- Passes the push of an adjusting screw to a small coil spring, and keeps the two in line.
- Spring: 6.4 mm outside, 4.8 mm inside, 14 mm long as set. It is never shorter than 10.4 mm in use, and pushes with up to 24 N.
- Screw: M3 with a plain end, on the spring's axis. It comes from above and turns against this part during setting.
- Room: a wall stands 3.7 mm from the axis on one side. A roof lies 3 mm above the spring's top as set, and the screw must be able to back off by 1.5 mm.
- Spring and cap are put in together from the side, before the screw.
- Solvent vapour, no grease.
- Eight per instrument, 1,600 a year.

The screw turns on this part under up to 24 N without grease, so acetal suits it: it slides well and does not corrode. The shape is round and tiny, and is turned from rod in two settings: stem and rim first, then the top is faced and drilled.

- The rim is 6.4 mm across, like the spring, and clears the wall by 0.5 mm. At 1.5 mm thick it leaves the 1.5 mm of back-off under the roof.
- The stem is 4.6 mm across, 0.2 mm less than the spring's inside, and stops the coil from bowing. It is 8 mm long, so its end stays 2.4 mm off the spring's seat at the shortest length. A 0.5 mm chamfer leads it into the coil.
- A hole 3.1 mm across and 3 mm deep takes the screw's tip and holds the cap on the axis. It runs 1.5 mm into the stem, because the rim alone would be too shallow.

CAD program (OpenSCAD, mm):

```openscad
// Spring cap. Z = 0 lies on the spring; its stem guides the spring, and the adjuster's tip bears in its hole.

$fn = 96;

eps = 0.01;

bore_chamfer = 0.5;
spring_d = 6.4;
cap_t = 1.5;
cap_stem_d = 4.6;
cap_stem_l = 8;
cap_bore = 3.1;
cap_depth = 3;

// A solid of revolution about Z through [diameter, z].
module turned(profile) {
    rotate_extrude()
        polygon([for (p = profile) [p[0] / 2, p[1]]]);
}

cap_profile = [
    [cap_stem_d - 2 * bore_chamfer, -cap_stem_l],
    [cap_stem_d, bore_chamfer - cap_stem_l],
    [cap_stem_d, 0],
    [spring_d, 0],
    [spring_d, cap_t]
];

difference() {
    turned(concat([[0, -cap_stem_l]], cap_profile, [[0, cap_t]]));
    translate([0, 0, cap_t - cap_depth])
        cylinder(d = cap_bore, h = cap_depth + eps);
}
```
